Dirt passes from a floating roller frame to a fixed dust box through this flexible duct, which must keep a 76 × 14 mm passage clear at rest. Take as datum the centre of the chassis port, found halfway through the wall and carried square to it up to its upper face. The port is 81 × 19 mm in a 2 mm wall. The frame's port is 79.4 × 17.4 mm in a 1.8 mm wall, whose upper face lies 13 mm below the datum. Both walls slope 42 degrees along the ports' short sides, and both ports are cut straight down, so each port's upper rim lies further up the slope than its lower rim, by 1.8 mm in the chassis and 1.6 mm in the frame. The frame can come 4.6 mm closer while sliding 6.7 mm across the port's short side and tilting 7.2 degrees, or move 2.6 mm away and 3.1 mm back. It floats by its own weight, so the duct may resist with no more than 1 N/mm at the roller. The dust box's foam gasket, 84.8 × 22.8 mm outside, lands 1 mm above the datum. Grit and hair pass through; 300,000 are needed a year, fitted without glue.

Low force over a combined squeeze and slide calls for a thin fold in a very soft rubber, so this is moulded silicone of 30 Shore A. One fold, 7 mm deep, lies between the two walls. Its wall measures 1.1 mm level but only about 0.5 mm across the slope, where it bends. I estimate 0.54 N/mm at the roller, to be tested, along with whether suction draws the fold in.

Both ends button into their ports. A groove 2 mm wide takes the chassis wall and one of 1.8 mm the frame's, between collars that overlap the holes by 1.7 to 2.3 mm at the ports' ends. Along the long edges the ports' slant makes that 0.9 to 3.2 mm, so whether the collars hold there is to be tested too. The collars next to the fold stand 8.8 mm apart, so about 3 mm is left at the tighter edge when the frame is fully up and tilted.

In the frame's groove the neck's long sides are 0.8 mm thick, against 1.1 mm in the chassis' groove. The slant of the frame's port leaves 15.8 mm square to the wall. With sides of 1.1 mm the neck would measure 16.2 mm, and each long edge would pinch it by 0.2 mm, which could narrow the 14 mm passage to 13.6 mm. At 15.6 mm it clears each edge by about 0.1 mm.

The top flange is 1 mm thick and 85.6 × 23.6 mm, a flat landing for the whole gasket. Two slides form the fold and grooves, and the soft piece is stripped off its core.

CAD program (build123d, mm):

```python
"""Bellows. Buttons into the chassis' port and into the brush frame's; the dust box's gasket lands on its flange.
Its deep, thin fold, in silicone of 30 Shore A, lets the frame float by its own weight."""

from build123d import *

WALL = 2.0
THIN = 1.8
DRAFT = 0.6
PORT = (76, 14)
BOX_SEAL = 2
GASKET_GAP = 1


def poly(points, radius=0):
    face = Face(Wire.make_polygon([(*p, 0) for p in points]))
    face = face if face.normal_at().Z > 0 else Face(Wire.make_polygon([(*p, 0) for p in points[::-1]]))
    return face.fillet_2d(radius, face.vertices()) if radius else face


def rect(x0, x1, y0, y1, radius=0):
    return poly([(x0, y0), (x1, y0), (x1, y1), (x0, y1)], radius)


def pad(width, depth, at=(0, 0), radius=0, turn=0):
    return Location((*at, 0), turn) * rect(-width / 2, width / 2, -depth / 2, depth / 2, radius)


def prisms(outlines, z0, z1, draft=DRAFT):
    """Outlines drawn from level z0 to z1, narrowing by the draft. Steps of 3 mm and less go without."""
    solids = []
    for outline in outlines if isinstance(outlines, list) else [outlines]:
        for face in outline.faces():
            solid = Solid.extrude(Pos(0, 0, z0) * face, (0, 0, z1 - z0))
            if draft and (abs(z1 - z0) > 3.01 or draft != DRAFT):
                sides = [f for f in solid.faces() if abs(f.normal_at().Z) < 0.01]
                solid = solid.draft(sides, Plane((0, 0, z0), z_dir=(0, 0, z1 - z0)), draft)
            solids.append(solid)
    return solids


def rise(outlines, z0, z1, draft=DRAFT):
    add(prisms(outlines, z0, z1, draft))


def flare(*levels):
    """A ruled body through (outline, z)."""
    return Solid.make_loft([Pos(0, 0, z) * outline.outer_wire() for outline, z in levels], ruled=True)


TROUGH_FACE = -13  # upper face of the frame's wall, from the datum
BELLOWS_END = TROUGH_FACE - THIN - 1
NECK_SIDE = 0.8  # thickness of the neck's long sides in the frame's groove, where the slanting port leaves 15.8
BELLOWS_FOLD = [(0, BOX_SEAL - GASKET_GAP), (0, -3.8), (7, -7.6), (0, -11.4), (0, BELLOWS_END)]  # how far it swells, at which level


def port_ring(grow):
    return pad(PORT[0] + 2 * grow, PORT[1] + 2 * grow, radius=4 + grow)


with BuildPart() as part:
    add(flare(*[(port_ring(g + 1.1), z) for g, z in BELLOWS_FOLD]))
    rise(port_ring(4.8), 0, BOX_SEAL - GASKET_GAP)
    rise(port_ring(4.4), -WALL - 1.2, -WALL)
    rise(port_ring(3.4), TROUGH_FACE, TROUGH_FACE + 1)
    rise(port_ring(3.4), BELLOWS_END, TROUGH_FACE - THIN)
    # Thin the neck's long sides between the frame's collars
    reliefs = [pad(PORT[0], 2, (0, s * (PORT[1] / 2 + NECK_SIDE + 1))) for s in (1, -1)]
    add(prisms(reliefs, TROUGH_FACE - THIN, TROUGH_FACE), mode=Mode.SUBTRACT)
    add(flare(*[(port_ring(g), z) for g, z in BELLOWS_FOLD]), mode=Mode.SUBTRACT)

result = part.part
```
